- Job: the outer edge of a tracked vehicle's welded steel floor frame, one on each side.
- Datum: the rail's front end, measured rearward.
- Cross members 30 mm high meet its inner face at 15, 400 and 785 mm. On the left side one more meets it at 180 mm.
- Hoop posts, 30 × 30 mm, stand on top at 15 and 785 mm, flush with its ends.
- The cab's side wall lies against the outer face. Its 4.8 mm tapping screws enter at mid-height, at 85, 330 and 507 mm.
- On the left rail, a seat belt anchor sits on top at 680 mm, held by a vertical M10 bolt. The belt can pull 3 kN upward.
- Snow, meltwater and −40 °C.
- Two a year.

The posts and cross members are 30 mm wide, so a 30 × 30 × 2 mm tube in S355 meets them flush and welds without packing. It is sawn to 800 mm, which ends it level with the posts' outer faces.

The belt anchor decides the strength. It lies 280 and 105 mm from the nearest cross members. If these only propped the rail, 3 kN would give 3 × 280 × 105/385 = 229 N·m. With the bolt's holes taken out of both walls, the section modulus is about 1,030 mm³, so the stress is 222 MPa against a yield of 355 MPa.

An M10 bolt tightened across a hollow tube would squeeze it flat. The rail is therefore drilled 16 mm right through for a welded sleeve. Both rails get this hole, so that they are alike. Three 4 mm pilot holes in the outer wall take the cab's screws, so no nuts are needed inside a closed tube.

The part in build123d (millimetres):

```python
"""Side rail, with a hole for the welded sleeve of the lap belt's anchor.

The origin lies in the tube's middle, 400 mm behind its front end; x points rearward, z outward, and y is vertical.
The constants that end in _Y count rearward from the vehicle's origin, which lies 385 mm behind the rail's front end.
"""

import math
from build123d import *

PILOT = 4  # for a 4.8 mm tapping screw in metal
TUBE = 30
CROSS_Y = (-370, 15, 400)
SIDE_BOLTS_Y = (-300, -55, 122)
ANCHOR_SLEEVE_D = 16
LAP_BOLT_Y = 295
ADD = Mode.ADD
CUT = Mode.SUBTRACT


def oblong(u0, u1, v0, v1, radius=0):
    return [(u0, v0, radius), (u1, v0, radius), (u1, v1, radius), (u0, v1, radius)]


def polygon(corners):
    """A face through corners (u, v) or (u, v, radius)."""
    if sum(a[0] * b[1] - a[1] * b[0] for a, b in zip(corners, [*corners[1:], corners[0]])) < 0:
        corners = corners[::-1]
    points, runs, edges = [Vector(c[0], c[1]) for c in corners], [], []
    for k, corner in enumerate(corners):
        p, radius = points[k], corner[2] if len(corner) > 2 else 0
        back, on = (points[k - 1] - p).normalized(), (points[(k + 1) % len(points)] - p).normalized()
        half = math.radians(back.get_angle(on)) / 2
        middle = p + (back + on).normalized() * (radius / math.sin(half) - radius) if radius else None
        runs.append((p + back * (radius / math.tan(half)), middle, p + on * (radius / math.tan(half))))
    for (start, middle, end), after in zip(runs, [*runs[1:], runs[0]]):
        if middle is not None:
            edges.append(Edge.make_three_point_arc(start, middle, end))
        if (after[0] - end).length > 1e-6:
            edges.append(Edge.make_line(end, after[0]))
    return Face(Wire(edges))


def sketch(plane, outline=None, holes=(), windows=()):
    """An outline (corners, or a diameter) less its holes (u, v, diameter) and windows."""
    with BuildSketch(plane) as drawn:
        if isinstance(outline, (int, float)):
            Circle(outline / 2)
        else:
            add(polygon(outline))
        for window in windows:
            add(polygon(window), mode=CUT)
        for u, v, d in holes:
            with Locations((u, v)):
                Circle(d / 2, mode=CUT)
    return drawn.sketch


def prism(axis, low, high, outline, holes=(), windows=(), mode=ADD):
    """Extrudes an outline from low to high. Its u, v are y, z along "x"; x, z along "y"; x, y along "z"."""
    plane = {"x": Plane.YZ.offset(low), "y": Plane.XZ.offset(-high), "z": Plane.XY.offset(low)}[axis]
    extrude(sketch(plane, outline, holes, windows), high - low, dir=plane.z_dir, mode=mode)


def rounds(axis, low, high, d, spots=((0, 0),), mode=ADD):
    """Cylinders along an axis, one at each spot."""
    plane = {"x": Plane.YZ.offset(low), "y": Plane.XZ.offset(-high), "z": Plane.XY.offset(low)}[axis]
    with BuildSketch(plane) as drawn:
        with Locations(*spots):
            Circle(d / 2)
    extrude(drawn.sketch, high - low, dir=plane.z_dir, mode=mode)


def drill(axis, low, high, d, spots=((0, 0),)):
    rounds(axis, low, high, d, spots, CUT)


def make_tube(side, length, screws=(), wall=2, depth=None):
    """Square or rectangular tube along x, centred. screws: the places along it of pilot holes in the wall that faces +z."""
    with BuildPart() as part:
        u, v = side / 2, (depth or side) / 2
        prism("x", -length / 2, length / 2, oblong(-u, u, -v, v, wall + 1), windows=[oblong(wall - u, u - wall, wall - v, v - wall, 1)])
        if screws:
            drill("z", 0, v, PILOT, [(x, 0) for x in screws])
    return part.part


with BuildPart() as part:
    add(make_tube(TUBE, CROSS_Y[2] - CROSS_Y[0] + TUBE, [y - CROSS_Y[1] for y in SIDE_BOLTS_Y]))
    drill("y", -TUBE, TUBE, ANCHOR_SLEEVE_D, [(LAP_BOLT_Y - CROSS_Y[1], 0)])

result = part.part
```
